Children should see the gears inside a toy robot's body through this wall, which closes its rear. The body is 44.8 mm wide; heights count from its lower edge, and its sides end 46.5 mm up. The wall hangs on four hooks, 19.4 mm either side of the middle, 5.5 and 38.5 mm up. Each is 5 mm high and 2.2 mm thick, stands out 2.7 mm and has a 0.7 mm barb facing outward. A deck inside has its underside at 31.7 mm. Two 0.8 mm leads cross over the wall within 9 mm of the middle, 40 to 55 mm up. Four 4 mm pegs plug in from behind, 17.3 mm either side, at 14.7 and 20.7 mm, and a 6 mm swivel plug fits the middle at 21.5 mm. The wall must go on and off by hand, without tools. The factory needs 200,000 a year.

The gears must show, so the wall is moulded in clear tinted ABS in a polished tool. It is 2.7 mm thick at the rim and hollowed 1.4 mm from the inside, which leaves a 1.3 mm window.

It has to come off without tools, so each hook gets a keyhole. The wall goes on 2.4 mm high and is pushed down, and the barbs then lie on a step inside the windows. Two small detents, 0.45 mm proud, click under the deck and stop it from rising. The thin wall bows to let them pass.

The peg and plug sockets need more depth than the wall has. Their bosses stand out on both faces and give 5.6 mm of hole. A notch in the top edge, 18.6 mm wide at its floor 33.5 mm up, lets the leads through. A smaller notch lies at the bottom.

The model, in CadQuery:

```python
"""Rear wall. x runs across the body from its middle; y is the height, with the body's lower edge at y = 33; z = 0 is the face that lies against the body, and z points outward."""

import math
import cadquery as cq

HOLE = 4.0  # every peg hole
PAIR = 6.0  # between the two holes of a pair
LEAD = 0.3  # lead-in chamfer
SOCKET_BOSS = 6.0
BODY_Y = 22.4
PLATE_REAR_TOP = 79.5
DECK_Z = 65.6
DECK_T = 1.8
HOOK_ZS, HOOK_W, HOOK_Y, BARB = (38.5, 71.5), 5.0, (18.3, 20.5), 0.7
HOOK_DROP, DETENT_Y, DETENT_W, DETENT_H = 2.4, 5.0, 3.0, 0.45  # a wall goes on raised and is pushed down until it clicks under the deck
END_T, END_RIM, END_BOTTOM = 2.7, 1.4, 32.0  # the wall's thickness, its rim's width and hollow's depth, and its lower edge
END_NOTCH, END_GEAR_NOTCH = (14.0, 9.3, 66.5), (6.5, 5.0, 35.0)  # half width at the edge and at the floor, height of the floor
END_PAIR, END_SOCKET_Z, END_SOCKET_D, END_BOSS = (17.3, 50.7), 54.5, 6.0, 4.2

top = PLATE_REAR_TOP

half = [END_GEAR_NOTCH[1:], (END_GEAR_NOTCH[0], END_BOTTOM), (BODY_Y, END_BOTTOM), (BODY_Y, top), (END_NOTCH[0], top), END_NOTCH[1:]]
outline = [*half, *[(-x, y) for x, y in reversed(half)]]
hooks = [(s * sum(HOOK_Y) / 2, z) for s in (1, -1) for z in HOOK_ZS]
hook_t, under = HOOK_Y[1] - HOOK_Y[0], DECK_Z - DECK_T / 2

wall = (
    cq.Workplane("XY")
    .polyline(outline)
    .close()
    .extrude(END_T)
    .edges("|Z").edges("<Y").edges("<X or >X")
    .fillet(2.0)
    .edges("|Z").edges(">Y")
    .fillet(0.8)
    .faces(">Z").edges()
    .fillet(0.4)
)

# hollow behind, but for the rim and a frame round each hook
frames = (
    cq.Workplane("XY")
    .pushPoints([(x, y - HOOK_DROP / 2) for x, y in hooks])
    .rect(hook_t + 3.4, HOOK_W + HOOK_DROP + 2.6)
    .extrude(END_RIM)
)
hollow = (
    cq.Workplane("XY")
    .polyline(outline)
    .close()
    .offset2D(-END_RIM, "intersection")
    .extrude(END_RIM)
    .cut(frames)
)
wall = wall.cut(hollow)

# two detents under the deck; the wall bows to pass them
detent = (
    cq.Workplane("YZ")
    .polyline([
        (under + 0.5, END_RIM),
        (under + 0.5, 0),
        (under + 0.2, 0),
        (under + 0.2 - DETENT_H, -DETENT_H),
        (under - 0.1 - DETENT_H, -DETENT_H),
        (under - 0.1 - 2 * DETENT_H, 0),
        (under - 0.3 - 2 * DETENT_H, END_RIM),
    ])
    .close()
    .extrude(DETENT_W / 2, both=True)
)
wall = wall.union(detent.translate((DETENT_Y, 0, 0))).union(detent.translate((-DETENT_Y, 0, 0)))

pair_bosses = (
    cq.Workplane("XY", origin=(0, 0, -END_RIM))
    .pushPoints([END_PAIR, (-END_PAIR[0], END_PAIR[1])])
    .slot2D(PAIR + SOCKET_BOSS + 0.2, SOCKET_BOSS + 0.2, 90)
    .extrude(END_BOSS + END_RIM)
)
socket_boss = (
    cq.Workplane("XY", origin=(0, 0, -END_RIM))
    .center(0, END_SOCKET_Z)
    .circle(END_SOCKET_D / 2 + 1.4)
    .extrude(END_BOSS + END_RIM)
)
wall = wall.union(pair_bosses).union(socket_boss)

# holes with a lead-in at the outer mouth
wall = (
    wall.copyWorkplane(cq.Workplane("XY", origin=(0, 0, END_BOSS)))
    .pushPoints([(s * END_PAIR[0], END_PAIR[1] + k * PAIR / 2) for s in (1, -1) for k in (1, -1)])
    .cskHole(HOLE, HOLE + 2 * LEAD, 90)
)
wall = (
    wall.copyWorkplane(cq.Workplane("XY", origin=(0, 0, END_BOSS)))
    .pushPoints([(0, END_SOCKET_Z)])
    .cskHole(END_SOCKET_D, END_SOCKET_D + 2 * LEAD, 90)
)

# keyhole windows: the way in for a hook, the place of its shank, and the step that its barb lies on
for z, drop, outward in ((0, HOOK_DROP, BARB + 0.1), (0, 0, 0.1), (END_RIM, 0, BARB + 0.1)):
    windows = (
        cq.Workplane("XY", origin=(0, 0, z))
        .pushPoints([(x + math.copysign(1, x) * (outward - 0.3) / 2, y - drop) for x, y in hooks])
        .rect(hook_t + 0.3 + outward, HOOK_W + 0.2)
        .extrude(END_T)
    )
    wall = wall.cut(windows)

result = wall
```
